Design the cover that closes the left track's inside on a pool robot, left as seen from its front. Datum: floor, centre plane, midway between the wheels; x outboard, y to the rear, z up.

- Fixed posts end in 15.2 mm noses, x 207 to 211, at (y, z) = (-65, 31.5), (0, 27) and (90, 87). Rollers and a gear turn on them, with hubs ending at x 206.8; nothing else keeps them on.
- A turning 16 mm shaft ends at x 208, at (53, 134). A third roller turns free on it, its hub also ending at x 206.8; nothing else keeps it on.
- The rims of all three rollers, 38.6 mm across, reach x 209.
- A chassis post for a 3.5 mm screw ends at x 209, at (0, 80).
- Wheel caps of 43 mm radius turn at (±162.5, 58), out to x 221.5.
- The track runs round it; its inner teeth end at x 208.5.

Water must enter low down between y 55 and 110, to feed the suction band. It meets knocks, sun and chlorine. 20,000 a year.

One moulding can close the opening and retain everything on the posts. I use ASA with 2.2 mm walls, as a shallow tray with its face at x 219, just behind the wheel caps, so the caps meet a wall first.

Its rim stops at x 210, 1.5 mm outboard of the track's teeth, and its outline stays 1 mm inside the track's inner face. At each end an arc clears the wheel cap's radius by 0.8 mm at the rim and, with the draft, 0.9 mm at the face.

Four sockets stand inside. Three fit over the noses with 0.4 mm of play in diameter and steady the posts; their ends stand 0.3 mm off the hubs. The fourth is 17 mm wide, so the turning shaft runs clear, and its end keeps the shaft's roller on. With the sockets locating it, one screw is enough.

A notch up to z 30, open at the bottom, lets water in. Three bars hang into it from its top edge and end free at z 15. All features draw straight out of the mould. The lower face leans by 4 degrees.

The part in build123d (millimetres):

```python
"""Left track cover, mirrored from the right one: here outboard is -x."""

import math
from functools import cache
from build123d import *

WALL = 2.5
DRAFT = 1
CLEAR = {2.9: 3.3, 3: 3.4, 3.5: 4, 4: 4.5, 4.2: 4.7}
AXLE_Y, AXLE_Z = 162.5, 58
APEX_Y, APEX_Z = 53, 134
GUIDES = ((-65, 31.5), (0, 27))
WHEEL_R, GUIDE_R = 41.4, 22.3  # the track's inner face, on a wheel and over a guide roller
HUB_X = 185
CAP_R = 43
POST_D = 16
POST_X = 198
POST_L = 9
COVER_X, COVER_WALL, COVER_RIM_X = 219, 2.2, 210
COVER_SCREW = (0, 80)
COVER_POST_X = 209
COVER_CREASE, COVER_LEAN = ((-116, 74), (110, 25)), 4
SIDE_INLET, INLET_BARS = ((53, 10), (68, 30), (100, 30), (111, 10)), (72, 84, 96)
MODULE = 2
DRIVE_TEETH = 18
IDLER_TEETH = 42
RING_TEETH = 36
X = Vector(1, 0, 0)
SIDES = (1, -1)
CUT, KEEP = Mode.SUBTRACT, Mode.INTERSECT


def tan(degrees):
    return math.tan(math.radians(degrees))


def polar(r, degrees):
    return r * math.cos(math.radians(degrees)), r * math.sin(math.radians(degrees))


def rod(at, way, d, length, draft=0.0):
    """A boss, pin or hole: d at its start, narrowing by the draft."""
    plane = Plane(at, z_dir=way)
    if draft:
        return Solid.make_cone(d / 2, d / 2 - length * tan(draft), length, plane)
    return Solid.make_cylinder(d / 2, length, plane)


def frame(x0, x1, y0, y1, z, r=0.0):
    wire = Wire.make_polygon([(x0, y0, z), (x1, y0, z), (x1, y1, z), (x0, y1, z)])
    return Face(wire).fillet_2d(r, wire.vertices()).outer_wire() if r > 0 else wire


def block(xs, ys, zs, r=0.0, draft=0.0):
    """A pad, rib or pocket: its sizes hold at the first z, and it narrows toward the second."""
    (x0, x1), (y0, y1), (z0, z1) = sorted(xs), sorted(ys), zs
    base, e = frame(x0, x1, y0, y1, z0, r), abs(z1 - z0) * tan(draft)
    if not draft:
        return Solid.extrude(Face(base), (0, 0, z1 - z0))
    return Solid.make_loft([base, frame(x0 + e, x1 - e, y0 + e, y1 - e, z1, r and max(r - e, 0.3))], True)


def turned(profile):
    """An outline in radius and z, turned about z."""
    return Solid.revolve(Face(Wire.make_polygon([(r, 0, z) for r, z in profile])), 360, Axis.Z)


def meeting(a, ra, b, rb):
    """The point ra from a and rb from b, to the right of the line from a to b."""
    span = math.dist(a, b)
    u, v = polar(ra, bearing(a, b) - math.degrees(math.acos((ra ** 2 + span ** 2 - rb ** 2) / (2 * ra * span))))
    return a[0] + u, a[1] + v


def bearing(a, b):
    return math.degrees(math.atan2(b[1] - a[1], b[0] - a[0]))


def wraps(wheels):
    """For wheels (y, z, r) in a loop: the angles at which a belt meets and leaves each."""
    spans = [math.degrees(math.atan2(b[1] - a[1], b[0] - a[0]) - math.acos((a[2] - b[2]) / math.dist(a[:2], b[:2]))) for a, b in zip(wheels, [*wheels[1:], wheels[0]])]
    return [(spans[k - 1], spans[k - 1] + (spans[k] - spans[k - 1]) % 360) for k in range(len(wheels))]


def loop(wheels, x, out=0.0):
    """The outline round those wheels, in the plane at x."""
    arcs = [[Vector(x, y + polar(r + out, a)[0], z + polar(r + out, a)[1]) for a in (a0, (a0 + a1) / 2, a1)] for (y, z, r), (a0, a1) in zip(wheels, wraps(wheels))]
    return Wire([e for a, b in zip(arcs, arcs[1:] + arcs[:1]) for e in (Edge.make_three_point_arc(*a), Edge.make_line(a[2], b[0]))])


def hull(wheels, x0, x1, out=0.0, draft=0.0):
    if draft:
        return Solid.make_loft([loop(wheels, x0, out), loop(wheels, x1, out - abs(x1 - x0) * tan(draft))], True)
    return Solid.extrude(Face(loop(wheels, x0, out)), (x1 - x0, 0, 0))


BUSHES = ((-AXLE_Y, AXLE_Z), (AXLE_Y, AXLE_Z), (APEX_Y, APEX_Z))
IDLER = meeting(BUSHES[2], MODULE * (DRIVE_TEETH + IDLER_TEETH) / 2, BUSHES[1], MODULE * (IDLER_TEETH + RING_TEETH) / 2)
POSTS = (*((y, z, POST_X) for y, z in GUIDES), (*IDLER, HUB_X - 0.3))  # y, z and the x of the shoulder
TRACK_WHEELS = ((-AXLE_Y, AXLE_Z, WHEEL_R), *((y, z, GUIDE_R) for y, z in GUIDES), (AXLE_Y, AXLE_Z, WHEEL_R), (APEX_Y, APEX_Z, GUIDE_R))


def cover_facet():
    """The plane of the cover's lower facet; its z points outboard."""
    (y0, z0), (y1, z1) = COVER_CREASE
    along = Vector(0, y1 - y0, z1 - z0).normalized()
    return Plane((COVER_X, y0, z0), along, X - X.cross(along) * tan(COVER_LEAN))


@cache
def cover_body(d):
    low = cover_facet()
    guide = Vector(COVER_X, *GUIDES[0])
    guide -= X * low.to_local_coords(guide).Z
    with BuildPart() as p:
        add(hull(TRACK_WHEELS, COVER_RIM_X - d, COVER_X - d, -1 - d, DRAFT))
        add(Plane.YZ * block((-AXLE_Y + 22 + d, AXLE_Y - 22 - d), (-20, 200), (200, 225), draft=DRAFT), mode=KEEP)
        add([rod((200, s * AXLE_Y, AXLE_Z), X, 2 * (CAP_R + 0.6 + d), 25, -DRAFT) for s in SIDES], mode=CUT)
        (y0, z0), (y1, z1), (y2, _), (y3, _) = SIDE_INLET
        notch = lambda x, e: Wire.make_polygon([(x, y0 - 7.5 - 1.25 * e, 0), (x, y1 - e / 2, z1 + e), (x, y2 + 0.6 * e, z1 + e), (x, y3 + 5.5 + 1.15 * e, 0)])
        add(Solid.make_loft([notch(200, d), notch(225, d + 25 * tan(DRAFT))], True), mode=CUT)
        add(low * block((-99, 399), (-99, 199), (-d, 40)), mode=CUT)
        for at, way in ((Vector(COVER_X, APEX_Y, APEX_Z), X), (guide, low.z_dir)):
            add(Plane(at - way * d, z_dir=way) * turned(((0, -2.2), (12, -2.2), (19.5, 0.6), (0, 0.6))), mode=CUT)
        add(rod((COVER_POST_X + WALL + 1 - d, *COVER_SCREW), X, 7.4 + 1.6 * d, 12, -DRAFT), mode=CUT)
    return p.part


@cache
def make_right_cover():
    end = POST_X + POST_L
    seats = [*((y, z, POST_D - 0.4) for y, z, _ in POSTS), (APEX_Y, APEX_Z, POST_D + 1)]
    with BuildPart() as sockets:  # they steady the posts' ends and keep rollers and idler on
        add([rod((end + 0.1, y, z), X, d + 3.6, 14, -DRAFT) for y, z, d in seats])
        add([rod((end, y, z), X, d, 14, 3) for y, z, d in seats], mode=CUT)
        add(cover_body(COVER_WALL / 2) + block((200, COVER_RIM_X), (-90, 120), (0, 150)), mode=KEEP)
    with BuildPart() as p:
        add(cover_body(0))
        add(cover_body(COVER_WALL), mode=CUT)
        add(sockets.part)
        add([Plane.YZ * block((y - 1.1, y + 1.1), (SIDE_INLET[1][1] + 1, 15), (COVER_RIM_X, COVER_X - 2.5), draft=DRAFT) for y in INLET_BARS])
        add(rod((COVER_POST_X, *COVER_SCREW), X, 10.9, WALL + 1, -DRAFT))
        add(rod((COVER_POST_X, *COVER_SCREW), X, CLEAR[3.5], 5), mode=CUT)
    return p.part


@cache
def make_left_cover():
    with BuildPart() as p:
        add(make_right_cover())
        mirror(about=Plane.YZ, mode=Mode.REPLACE)
    return p.part


result = make_left_cover()
```
